The last part of our robot arm turns with the sixth joint and gives customers their tool face. That face must follow ISO 9409-1-100-6-M8: six M8 threads on a 100 mm circle, a Ø63 centring recess and an 8 mm dowel hole on the same circle, midway between two threads.

On the other side it sits on a reducer's output, Ø104, whose face lies 25 mm behind the tool face and stands 5 mm out of the reducer's case. The output is open in its centre, and the flange must keep the reducer's grease in. The output has six M8 threads on an 80 mm circle, at ±15° about 0°, 120° and 240°, which take 12 mm of screw, and a 6 mm dowel 24 mm off the axis, at 0°.

Loads at peak: 490 N m about the axis and 840 N m across it. Tools will be changed often. A zeroing gauge needs a radial hole for its 6 mm pin, at 180° and 14 mm from the tool face. Quantity: 400 a year.

Frequent tool changes wear threads, so the flange is steel: 42CrMo4, turned from bar, with both bolt circles cut on the mill.

It is Ø138 and solid between its two recesses; bedded on the output in liquid gasket, it keeps the grease in. The tool side has the standard's Ø63 recess, 6 mm deep. The back has a Ø104 recess, 3 mm deep, that centres on the reducer's output.

The reducer's screws go in from the tool face. Their heads sit in 15 mm counterbores 12 mm deep, so the face stays flat and an M8 × 25 clamps 13 mm. The counterbores pass the Ø63 recess with 1 mm of metal between them, and 0.5 mm at the face, where the recess is chamfered.

490 N m at a 40 mm radius is 2.0 kN for each of six screws. At a friction of 0.15 the joint needs 13.6 kN of preload per screw. The 840 N m across it pull the outermost screw with 7 kN more; a class 12.9 M8 bears both. The tool's threads are 15 mm deep. The gauge's hole is reamed 8 mm into the rim, which alone is painted.

The part in FreeCAD (millimetres):

```python
"""Tool flange. The tool face lies on z = 0 and looks toward -z; 0° is +x."""

import math
import FreeCAD as App
import Part
from FreeCAD import Vector

X, Z = Vector(1, 0, 0), Vector(0, 0, 1)
PITCH, CLEARANCE, COUNTERBORE = 1.25, 9, 15  # M8


def polar(radius, degrees, z=0):
    return Vector(radius * math.cos(math.radians(degrees)), radius * math.sin(math.radians(degrees)), z)


def ring(count, circle, start=0):
    return [polar(circle / 2, start + 360 * k / count) for k in range(count)]


def bore(at, along, d, depth):
    """A hole from its mouth."""
    return Part.makeCylinder(d / 2, depth + 0.5, at - along * 0.5, along)


WRIST_OUT, TOOL_FACE = 170, 195  # from the wrist centre to the J6 output and to the tool flange's face
PILOT = 3  # depth to which a link's recess centres on a carrier
TOOL_T = TOOL_FACE - WRIST_OUT
GRIP = 13  # of the screws into the J6 output

# Outside and inside, both as (diameter, z) with z rising
outside = [(136, 0), (138, 1), (138, TOOL_T + PILOT - 1), (136, TOOL_T + PILOT)]
inside = [(64, 0), (63, 0.5), (63, 6), (0, 6),
          (0, TOOL_T), (104, TOOL_T), (104, TOOL_T + PILOT - 0.5), (105, TOOL_T + PILOT)]  # ISO 9409-1-100-6-M8
profile = [Vector(d / 2, 0, z) for d, z in outside + inside[::-1]]
flange = Part.Face(Part.makePolygon(profile + profile[:1])).revolve(Vector(0, 0, 0), Z, 360)

holes = []

# Screws and dowel of the J6 output
for p in ring(3, 80, -15) + ring(3, 80, 15):
    holes.append(bore(p, Z, COUNTERBORE, TOOL_T - GRIP))
    holes.append(bore(p, Z, CLEARANCE, TOOL_T + 1))
holes.append(bore(Vector(24, 0, TOOL_T), -Z, 6.02, 7))

# Threads have their drilled hole below them.
depth = 20 - 7.5 + 2 * PITCH
for p in ring(6, 100):
    holes.append(bore(p, Z, 8, depth))
    holes.append(bore(p, Z, 6.8, depth + 2 * PITCH))
holes.append(bore(polar(50, -30), Z, 8.01, 9))  # the dowel is pressed into the tool; the flange has ISO 9409-1's 8 H7

# Zero mark
holes.append(bore(Vector(-69, 0, 14), X, 6, 8))

result = flange.cut(holes)
Part.show(result)
```
